In a toy's gearbox, this part takes motion from a worm and passes it to the next gear, 2.44 times slower again. Distances x run outward along its pin, from the middle of the toy.

- Pin: steel, ø1 mm, fixed.
- Worm: single start, module 0.3, pitch diameter 3.6 mm, axis 4.8 mm away, crossing at x 4.3.
- Next gear, on a parallel pin 4.65 mm away: a 22-tooth wheel at x 7.6 to 9.05, module 0.3, profile shift −0.5. Its own pinion, ø3.8 mm, fills x 5.9 to 7.6 and must not be touched.
- Fixed walls at x 3.05 and 9.45.
- Torque: up to 1 N mm when a child twists the wheel.
- Quiet in light grease; 400,000 a year.

The centre distances call for 20 teeth at the worm and 9 at the pinion. Nine teeth would be undercut, so the pinion is shifted outward by half a module, matching its wheel. Its root is then ø2.2 mm, which leaves nearly 0.6 mm of wall round the 1.05 mm bore.

The 20-tooth wheel is 1.7 mm wide and centred under the worm. It ends at x 5.15, 0.75 mm short of the neighbour's pinion. That gap is needed because the two overlap when seen along the pins. A plain ø3.6 mm shank bridges it and joins wheel to pinion.

Low bosses at both ends run against the walls with 0.2 mm play each, and keep the teeth off them. The gate sits in a dimple 0.4 mm deep, so its stub can't rub.

Moulded in one piece from acetal, the gear slides well on steel and needs no bush.

The model, in CadQuery:

```python
"""Worm gear. Its z is the distance x along the pin, from the middle of the toy outward."""

import math
import cadquery as cq

RIB_DRAFT = 0.6  # degrees on ribs, bosses and deep walls
MODULE, PRESSURE, SHIFT = 0.3, 20, 0.5
THINNING = 0.03
FORMS = {"worm wheel": (0, 1, 1.2), "pinion": (SHIFT, 0.8, 1.3)}  # shift, addendum, dedendum
WORM_WHEEL = 20
FIRST_PINION = 9
WORM_GEAR_X = (3.45, 5.15, 7.1)  # wheel, shank, pinion
TEETH_END, THRUST, WHEEL_BOSS_D, PINION_BOSS_D = 9.05, 0.2, 5, 2.1  # a low boss on each end of the gear keeps its teeth off the fixed walls
GEARS_OUTSIDE = TEETH_END + THRUST
SHANK_D = 3.6
GATE_DIMPLE, GATE_SUNK, GATE_R = 1.1, 0.4, 1.6  # each gear's gate lies in a dimple, under its thrust face
PIN_BORE = 1.05


def post(d, z0, z1, angle=RIB_DRAFT):
    """A drafted boss, peg or core pin, d across at z0."""
    r = d / 2
    end = r - abs(z1 - z0) * math.tan(math.radians(angle))
    return turned([(0, z0), (r, z0), (end, z1), (0, z1)])


def turned(outline):
    """A solid of revolution about z from (r, z) corners."""
    return cq.Workplane("XZ").polyline(outline).close().revolve(360, (0, 0), (0, 1))


def teeth(count, form, z0, z1):
    """Involute teeth from z0 to z1, with a tooth centred on +y."""
    angle, (shift, addendum, dedendum) = math.radians(PRESSURE), FORMS[form]
    pitch = MODULE * count / 2
    base, root, tip = pitch * math.cos(angle), pitch + (shift - dedendum) * MODULE, pitch + (shift + addendum) * MODULE
    flank = (base + tip) / 2

    def involute(r):
        a = math.acos(min(base / r, 1))
        return math.tan(a) - a

    def half(r):
        return (math.pi / 2 + 2 * shift * math.tan(angle) - THINNING / MODULE) / count + involute(pitch) - involute(r)

    def polar(r, a):
        return (r * math.cos(a), r * math.sin(a))

    step = 2 * math.pi / count
    foot = half(base)
    outline = cq.Workplane("XY", origin=(0, 0, z0)).moveTo(*polar(root, math.pi / 2 - foot))
    for k in range(count):
        middle = math.pi / 2 + k * step
        if k:
            outline = outline.lineTo(*polar(root, middle - foot))
        outline = (
            outline.lineTo(*polar(base, middle - foot))
            .threePointArc(polar(flank, middle - half(flank)), polar(tip, middle - half(tip)))
            .lineTo(*polar(tip, middle + half(tip)))
            .threePointArc(polar(flank, middle + half(flank)), polar(base, middle + foot))
            .lineTo(*polar(root, middle + foot))
        )
    return outline.close().extrude(z1 - z0)


def gear_bore(d, z0, z1):
    return turned([(0, z0), (d / 2 + 0.15, z0), (d / 2, z0 + 0.15), (d / 2, z1), (0, z1)])


def gate_dimple(z, way):
    return post(GATE_DIMPLE, z, z + way * GATE_SUNK, 10).translate((GATE_R, 0, 0))


def make_worm_gear():
    wheel, shank, pinion = WORM_GEAR_X
    return (
        teeth(WORM_WHEEL, "worm wheel", wheel, shank)
        .union(post(SHANK_D, shank, pinion))
        .union(teeth(FIRST_PINION, "pinion", pinion, TEETH_END))
        .union(post(WHEEL_BOSS_D, wheel, wheel - THRUST, 10))
        .union(post(PINION_BOSS_D, TEETH_END, GEARS_OUTSIDE, 10))
        .cut(gear_bore(PIN_BORE, wheel - THRUST, GEARS_OUTSIDE))
        .cut(gate_dimple(wheel - THRUST, 1))
    )


result = make_worm_gear()
```
